This is the middle shaft of the two-stage gear that rolls the robot's forearm. Places are along the shaft, from the outer face of its rear bearing.

- 0 to 6 mm: ball bearing 6900, bore 10
- 9 to 22 mm: the hardened wheel driven by the motor, bore 12; its teeth end at 19
- 25 to 49 mm: two wheels side by side, module 1, 132 teeth each, 74.5 mm from this shaft; this shaft drives them with 17 teeth
- 50 to 60 mm: ball bearing 6201, bore 12

The axis asks 47 N m rated and 140 N m peak at the 132-tooth wheels. One of those wheels is sprung against the opposite flanks with about 35 N m. The shaft turns at up to 414 rpm in oil, both ways. 800 a year.

Seventeen teeth of module 1 have a root circle of 14.5 mm. A separate pinion on a 12 mm shaft would keep 1.25 mm under its teeth, so I cut the teeth in the shaft itself. That makes the whole piece 16MnCr5: turned, hobbed, carburised, then ground on its seats.

The teeth run from 24 to 49 mm and cover both wheels. The motor's wheel is pressed on, 0.03 mm tight over 13 mm, against a 14 mm shoulder. The fit holds about 70 N m by my estimate; the peak is 140 × 17 / 132 = 18 N m, so no key has to weaken a 12 mm shaft. In torsion that peak gives 16 × 18,000 / (π × 12³) = 53 MPa.

Diameters step down from the teeth both ways, 14, 12 and 10 mm to the rear and 14.4 and 12 mm to the front, so the wheel and each bearing slide on from their own end and stop at a shoulder.

The part in build123d (millimetres):

```python
"""Countershaft, along z with its front end up. The outer face of the rear bearing, from which the brief counts, is at z = 82."""

import math
from collections import namedtuple
from build123d import *

Seat = namedtuple("Seat", "name side at d top floor cored lead fit island", defaults=(0, 0, False, 0))
Pocket = namedtuple("Pocket", "name side u v top floor corner")
Holes = namedtuple("Holes", "name side spots top d depth tap sink fit reamed countersink", defaults=(0, None, False, False, 0))  # reamed: in a jig, to its full depth
Gear = namedtuple("Gear", "module teeth start end")
Ring = namedtuple("Ring", "bore outside width")
TAP_DRILL = {3: 2.5, 4: 3.3, 5: 4.2, 6: 5, 8: 6.8, 10: 8.5, 12: 10.2}


def sign(side):
    return -1 if side[0] == "-" else 1


def polar(r, angle, centre=(0, 0)):
    return centre[0] + r * math.cos(math.radians(angle)), centre[1] + r * math.sin(math.radians(angle))


def about(middle, size):
    return middle - size / 2, middle + size / 2


def oblong(u, v, r):
    return [(u[1] - r, v[0] + r, r), (u[1] - r, v[1] - r, r), (u[0] + r, v[1] - r, r), (u[0] + r, v[0] + r, r)]


CENTRE = (0, 0)
PRESS = 0.03  # the overlap of a shaft that is pressed in with its hole
RING_FIT = 0.01  # makes the seat of a bearing's ring tight
BACKLASH = 0.06
COUNTER_PINION = Gear(1, 17, 106, 131)
BEARING_6201 = Ring(12, 32, 10)
BEARING_6900 = Ring(10, 22, 6)
GEAR_FLOOR = 88
GEAR_JOINT = 132
COUNTER_SHIM_X = GEAR_JOINT + BEARING_6201.width  # the far face of the front bearing, where the shaft ends
COUNTER_SEAT, COUNTER_JOURNAL, FRONT_JOURNAL = 12, BEARING_6900.bore + RING_FIT / 2, BEARING_6201.bore + RING_FIT / 2
COUNTERSHAFT = [(0, 82), (COUNTER_JOURNAL, 82, 0.5), (COUNTER_JOURNAL, GEAR_FLOOR), (COUNTER_SEAT + PRESS, GEAR_FLOOR, 0.3), (COUNTER_SEAT + PRESS, 104), (14, 104), (14, COUNTER_PINION.start),
                (19, COUNTER_PINION.start, 0.5), (19, COUNTER_PINION.end, 0.5), (14.4, COUNTER_PINION.end), (14.4, GEAR_JOINT), (FRONT_JOURNAL, GEAR_JOINT),
                (FRONT_JOURNAL, COUNTER_SHIM_X, 0.5), (0, COUNTER_SHIM_X)]


def point(axis, u, v, w):
    return Vector({"x": (w, u, v), "y": (u, w, v), "z": (u, v, w)}[axis[-1]])


def at(side, spot, level, turn=0):
    """The place of a piece whose own z points to that side."""
    return Plane(point(side, *spot, level), x_dir=point(side, 1, 0, 0), z_dir=point(side, 0, 0, sign(side))).location * Rot(0, 0, turn)


def across(axis, level):
    """The sketch plane whose x and y are u and v."""
    return Plane(at({"x": "+x", "y": "-y", "z": "+z"}[axis[-1]], CENTRE, level))


def tangents(outline):
    """For each circle of an outline: where the line arrives, the middle of the arc, and where the next line leaves."""
    normals = []
    for (u0, v0, r0), (u1, v1, r1) in zip(outline, outline[1:] + outline[:1]):
        normals.append(math.degrees(math.atan2(v1 - v0, u1 - u0) - math.acos((r0 - r1) / math.hypot(u1 - u0, v1 - v0))))
    arcs = []
    for (u, v, r), a, b in zip(outline, normals[-1:] + normals, normals):
        sweep = (b - a) % 360 if r > 0 else -((a - b) % 360)
        arcs.append([polar(r, a + sweep * f, (u, v)) for f in (0, 0.5, 1)])
    return arcs


def sketch_of(outline, plane=Plane.XY):
    with BuildSketch(plane) as sketch:
        if len(outline) == 1:
            with Locations(outline[0][:2]):
                Circle(outline[0][2])
        else:
            arcs = tangents(outline)
            with BuildLine():
                for arc, following in zip(arcs, arcs[1:] + arcs[:1]):
                    ThreePointArc(*arc)
                    Line(arc[2], following[0])
            make_face()
    return sketch.sketch


def chamfered(profile):
    """A profile's corners, with each chamfer as two."""
    corners = []
    for before, here, after in zip(profile[-1:] + profile, profile, profile[1:] + profile[:1]):
        if len(here) == 2:
            corners.append(here)
            continue
        for other in (before, after):
            share = here[2] / math.hypot((other[0] - here[0]) / 2, other[1] - here[1])
            corners.append((here[0] + (other[0] - here[0]) * share, here[1] + (other[1] - here[1]) * share))
    return corners


def turned(profile, axis="z", spot=CENTRE, rounds=()):
    """A profile revolved; rounds: (number of a corner, radius)."""
    corners = [(d / 2, w) for d, w in chamfered(profile)]
    with BuildPart() as body:
        with BuildSketch(Plane.XZ) as section:
            Polygon(*corners, align=None)
            for k, radius in rounds:
                fillet(section.vertices().sort_by_distance((*corners[k], 0))[0], radius)
        revolve(axis=Axis.Z)
    return body.part if (axis, spot) == ("z", CENTRE) else at("+" + axis, spot, 0) * body.part


def prism(outline, start, end, axis="z", edge=0):
    with BuildPart() as body:
        extrude(sketch_of(outline, across(axis, start)), end - start, dir=point(axis, 0, 0, 1))
        if edge:
            ends = body.faces().sort_by(Axis((0, 0, 0), point(axis, 0, 0, 1)))
            fillet(ends[0].edges() + ends[-1].edges(), edge)
    return body.part


def drill_point(d):
    """Drills to 25 have a point of 140 degrees, larger ones a flat bottom."""
    return d / 2 * math.tan(math.radians(20)) if d <= 25 else 0


def removed_by(cut):
    """The metal that one machined feature takes away."""
    axis, out = cut.side[-1], sign(cut.side)
    if isinstance(cut, Pocket):
        return [prism(oblong(cut.u, cut.v, cut.corner), cut.floor, cut.top + out * 0.5, axis)]
    if isinstance(cut, Seat):
        mouth = [(cut.d, cut.top - out * cut.lead), (cut.d + 2 * cut.lead, cut.top)] if cut.lead else [(cut.d, cut.top)]
        return [turned([(cut.island, cut.floor), (cut.d, cut.floor), *mouth, (cut.island, cut.top)], axis, cut.at)]
    d = TAP_DRILL[cut.d] if cut.tap else cut.d
    profile = [(0, -cut.depth - drill_point(d)), (d, -cut.depth)]
    if cut.fit:
        drill = round(d - 0.2, 1)
        profile = [(0, -cut.depth - 1 - drill_point(drill)), (drill, -cut.depth - 1), (drill, -cut.depth), (d, -cut.depth)]
    if cut.tap:
        profile += [(d, -cut.tap), (cut.d, -cut.tap)]
    profile += [(cut.d, (cut.d - cut.countersink) / 2), (cut.countersink, 0)] if cut.countersink else [(cut.d, 0)]
    if cut.sink:
        profile += [(cut.sink[0], 0), (cut.sink[0], abs(cut.sink[1] - cut.top))]
    hole = turned(profile + [(0, profile[-1][1])])
    return [at(cut.side, spot, cut.top) * hole for spot in cut.spots]


def machine(*cuts):
    for cut in cuts:
        if isinstance(cut, Pocket):
            cut_away(*removed_by(cut))
    for kind in (Seat, Holes):
        if shapes := [shape for cut in cuts if isinstance(cut, kind) for shape in removed_by(cut)]:
            cut_away(*shapes)


def cut_away(*shapes):
    add(list(shapes), mode=Mode.SUBTRACT)


def tooth_outline(gear, plane, size=1, tip=1.2, backlash=BACKLASH):
    """Involute teeth of 20 degrees, the first on +x; tip: the addendum in modules."""
    m, z = gear.module * size, gear.teeth
    pitch, pressure = m * z / 2, math.radians(20)
    base, root, top = pitch * math.cos(pressure), pitch - 1.25 * m, pitch + tip * m

    def half(r):
        angle = math.acos(min(base / r, 1))
        return math.degrees((math.pi * m / 2 - backlash) / (2 * pitch) + math.tan(pressure) - pressure - math.tan(angle) + angle)

    low = max(base, root)
    radii = (low, (low + top) / 2, top)
    edges = []
    for k in range(z):
        middle, following = 360 * k / z, 360 * (k + 1) / z
        for way in (-1, 1):
            edges.append(Edge.make_three_point_arc(*[polar(r, middle + way * half(r)) for r in radii]))
            if low > root:
                edges.append(Edge.make_line(polar(root, middle + way * half(low)), polar(low, middle + way * half(low))))
        edges.append(Edge.make_line(polar(top, middle - half(top)), polar(top, middle + half(top))))
        edges.append(Edge.make_line(polar(root, middle + half(low)), polar(root, following - half(low))))
    return plane * Face(Wire(edges))


def hob(gear):
    """Cuts the gaps between the teeth of a turned blank."""
    plane = Plane.XY.offset(gear.start)
    gaps = sketch_of([(0, 0, gear.module * (gear.teeth / 2 + 3))], plane) - tooth_outline(gear, plane)
    extrude(gaps, gear.end - gear.start, dir=(0, 0, 1), mode=Mode.SUBTRACT)


def block(x, y, z):
    return Solid.make_box(x[1] - x[0], y[1] - y[0], z[1] - z[0], Plane((x[0], y[0], z[0])))


def lathe_piece(profile, *cuts, gear=None, key=None, grooves=()):
    with BuildPart() as piece:
        add(turned(profile))
        for groove in grooves:
            cut_away(ring(groove.d, 2 * groove.d, groove.end - groove.start, groove.start))
        machine(*cuts)
        if key:
            cut_away(block((0, key[1]), about(0, key[0]), (gear.start, gear.end)))
        if gear:
            hob(gear)
    return piece.part


def ring(bore, outside, width, start=0):
    return lathe_piece([(bore, start), (outside, start), (outside, start + width), (bore, start + width)])


result = lathe_piece(COUNTERSHAFT, gear=COUNTER_PINION)
```
